Joins two neighbouring AA cells in series in a toy's battery bay. Datum: midway between the two cell axes, mm.

- Cells lie side by side, 15 apart, with opposite ends facing the contact.
- Cells are 49.2 to 50.5 long in a bay 53.5 long, with a contact at each end. Each must be pressed with at least 1.5 N.
- The bay's floor is 7.25 below the cell axes and 1.6 thick. It has a slot 4 x 1 at the middle, against the end wall.
- On the end wall, behind each cell, stands a rib 3 wide and 1.1 high, from the floor to 1.2 below the axis. It stops anything sprung from being pushed too far.
- To each side the bay's wall stands 15.2 from the datum, or the next contact begins at 15.7, which must not be touched. The door lies 7.75 above the cell axes.
- The contact must stay put when cells are changed, and must allow a wire to be soldered on behind the floor.
- Up to 1.5 A. 240,000 a year.

Cell lengths differ by 1.3 mm, so each cell needs a spring of its own. A flat strip with two cut-out tongues gives both springs and the link between them in one stamping, with no coil to rivet on.

The strip is 0.25 mm spring steel, nickel plated for contact and solder. Each tongue is 6 mm wide and 8.2 mm long and stands at 11° when a cell sits on it. Its own stiffness is 3 x 200,000 x 0.0078 / 8.1³ = 8.8 N/mm. But the plate only leans on the end wall, held by its tail, so a push on the tongue also bends the plate beside it off the wall. That is 6.7 mm of width for each tongue, about as long as the tongue, and gives 8.8 x 6.7 / 6 = 9.8 N/mm. The links above the slots, 1.2 mm high and 0.8 mm long, twist as well, which gives some 18.8 N/mm at the tip. Together that leaves 1 / (1/8.8 + 1/9.8 + 1/18.8) = 3.7 N/mm. Formed 7° steeper, its tip stands 2.74 mm off the end wall. A 50.3 mm cell presses it back 1.14 mm and gets some 4.2 N. The shortest cell takes 0.55 mm off that at each end and gets 0.59 x 3.7 = 2.2 N. The longest gets 1.24 x 3.7 = 4.6 N.

Strip of 0.2 mm would miss the 1.5 N by a third on the shortest cell. Its stiffness is 3.7 / 1.95 = 1.9 N/mm and its face stands 0.05 mm further back, so that cell would get only 0.54 x 1.9 = 1.0 N. At 0.25 mm the links above the slots see 3 x (4.6 x 8.1 / 2) / (1.2 x 0.25²) = 745 MPa in shear, so soft strip would not do. The contact at a cell's other end must be 0.25 mm thick too, because the two press against each other through the cell. Where it is another piece, its designer is asked for that. Left at 0.2 mm and some 1.9 N/mm, it would give the shortest cell only (0.59 + 0.54) / (1/3.7 + 1/1.9) = 1.4 N.

The plate is open below each tongue, 3.4 mm wide, to let the stop rib through. Between the tongues a 3.9 mm tail goes through the floor. Its barbs, 4.7 mm across, hook behind it, and a 1.5 mm hole takes a wire.

The model, in build123d:

```python
"""Contact bridge."""

import math
from build123d import *

def tan(angle):
    return math.tan(math.radians(angle))


def rect(x0, x1, y0, y1, radius=0):
    return [(x0, y0, radius), (x1, y0, radius), (x1, y1, radius), (x0, y1, radius)]


def flipped(corners, x=-1, y=1):
    return [(c[0] * x, c[1] * y, *c[2:]) for c in corners]


def symmetric(corners):
    """An outline from its half at +x."""
    return corners + flipped([c for c in corners if c[0]])[::-1]


WALL, THIN = 1.8, 1.6                                    # usual wall; the bay's floor
DRAFT = 1.0
CELL_PITCH = 15
STRIP_T, STRIP_R, TONGUE_W, TONGUE_L = 0.25, 0.8, 6, 8.2                         # presses with 2.2 N on the shortest cell, 4.6 N on the longest; 0.2 would give the shortest only 1.0 N
TONGUE_ANGLE = 11
TONGUE_STOP_W = 3
CONTACT_TOP, CONTACT_FOOT, TAIL_W, TAIL_L = 7.5, -7.25, 4, 4.2                   # from the cell's axis
TAIL_X = {1: 3.9, 2: 0}                                                          # by the cells that a contact spans; with two it lies midway between them
TAG_HOLE_Y, TAG_HOLE_D = CONTACT_FOOT - TAIL_L + 1.4, 1.5


def shifted(corners, by, closed=True):
    """Corners (x, y, radius) of the line that runs parallel, to the left."""
    spots, out = [Vector(c[0], c[1]) for c in corners], []
    for i, (spot, corner) in enumerate(zip(spots, corners)):
        a = (spot - spots[i - 1]).normalized() if closed or i else (spots[1] - spot).normalized()
        b = (spots[(i + 1) % len(spots)] - spot).normalized() if closed or i < len(spots) - 1 else a
        spot += Vector(-a.Y - b.Y, a.X + b.X) * (by / (1 + a.dot(b)))
        radius = corner[2] if len(corner) > 2 else 0
        out.append((spot.X, spot.Y, radius and max(radius - by * math.copysign(1, a.cross(b).Z), 0.2)))
    return out


def sketch(shape, inset=0.0, z=0.0):
    """A face at height z: a circle (x, y, diameter), or a list of corners (x, y, radius)."""
    if isinstance(shape, tuple):
        return Face(Wire([Edge.make_circle(shape[2] / 2 - inset, Plane((shape[0], shape[1], z)))]))
    area = sum(a[0] * b[1] - a[1] * b[0] for a, b in zip(shape, shape[1:] + shape[:1]))
    corners = shifted(shape if area > 0 else shape[::-1], inset)
    spots, turns, edges = [Vector(x, y, z) for x, y, _ in corners], [], []
    for i, spot in enumerate(spots):
        a, b = (spots[i - 1] - spot).normalized(), (spots[(i + 1) % len(spots)] - spot).normalized()
        half, radius = math.radians(a.get_angle(b)) / 2, corners[i][2]
        back = radius / math.tan(half)
        turns.append((spot + a * back, spot + (a + b).normalized() * radius * (1 / math.sin(half) - 1), spot + b * back) if radius else (spot,))
    for turn, after in zip(turns, turns[1:] + turns[:1]):
        if len(turn) > 1:
            edges.append(Edge.make_three_point_arc(*turn))
        if (after[0] - turn[-1]).length > 1e-6:
            edges.append(Edge.make_line(turn[-1], after[0]))
    return Face(Wire(edges))


def walled(line, wall=WALL):
    """The section of a wall that lies to the left of a line."""
    return line + shifted(line, wall, closed=False)[::-1]


def drafted(shape, z0, z1, draft=DRAFT, inset=0.0):
    """Two sections to loft: true size at z0, narrowing toward z1 (widening if the draft is negative)."""
    return [sketch(shape, inset, z0), sketch(shape, inset + abs(z1 - z0) * tan(draft), z1)]


def pad(shape, z0, z1, draft=DRAFT, inset=0.0, edge=0.0):
    """A drafted extrusion, its edge at z1 rounded."""
    solid = Solid.make_loft([face.outer_wire() for face in drafted(shape, z0, z1, draft, inset)], ruled=True)
    return solid.fillet(edge, solid.faces().sort_by(Axis.Z)[-1 if z1 > z0 else 0].edges()) if edge else solid


def hole(x, y, d, z0, z1):
    return Solid.make_cylinder(d / 2, abs(z1 - z0), Plane((x, y, min(z0, z1))))


def cell_places(cells):
    return [(k - (cells - 1) / 2) * CELL_PITCH for k in range(cells)]


def contact_outline(cells):
    half, neck, barb = cells * CELL_PITCH / 2 - 0.7, TAIL_W / 2 - 0.05, CONTACT_FOOT - THIN - 0.15
    tail = [(neck - 0.3, CONTACT_FOOT - TAIL_L, 0.5), (neck + 0.4, barb - 0.4), (neck + 0.4, barb), (neck, barb), (neck, CONTACT_FOOT)]
    plate = symmetric([(half, CONTACT_FOOT, 0.5), (half, CONTACT_TOP, 0.8)])
    return [(TAIL_X[cells] + x, *rest) for x, *rest in flipped(tail)[::-1] + tail] + plate


def tongue_root():
    return TONGUE_L - 2.2


def tongue_slot(x):
    """The cut that frees a tongue on three sides, open below for the rib behind it."""
    a, b, c, root = TONGUE_W / 2, TONGUE_W / 2 + 0.8, TONGUE_STOP_W / 2 + 0.2, tongue_root()
    return [(x + u, v) for u, v in symmetric([(c, CONTACT_FOOT - 0.3), (c, root - TONGUE_L - 0.8), (b, root - TONGUE_L - 0.8), (b, root + 0.3), (a, root + 0.3), (a, root - TONGUE_L)])]


cells = 2

bend = math.radians(TONGUE_ANGLE)
knee = tongue_root() - (STRIP_R + STRIP_T) * math.tan(bend / 2)
free = TONGUE_L - bend * (STRIP_R + 0.43 * STRIP_T) + (STRIP_R + STRIP_T) * math.tan(bend / 2)
tongue = walled([(knee - free * math.cos(bend), free * math.sin(bend)), (knee, 0, STRIP_R + STRIP_T), (tongue_root() + 0.5, 0)], STRIP_T)
xs = cell_places(cells)
with BuildPart() as plate:
    extrude(sketch(contact_outline(cells)), STRIP_T, dir=(0, 0, 1))
    add([pad(shape, -1, 1, 0) for x in xs for shape in (tongue_slot(x), rect(x - TONGUE_W / 2, x + TONGUE_W / 2, tongue_root() - TONGUE_L, tongue_root() + 0.3))], mode=Mode.SUBTRACT)
    for x in xs:
        extrude(Plane.YZ.offset(x - TONGUE_W / 2) * sketch(tongue), TONGUE_W, dir=(1, 0, 0))
    add(hole(TAIL_X[cells], TAG_HOLE_Y, TAG_HOLE_D, -1, 1), mode=Mode.SUBTRACT)

result = plate.part
```
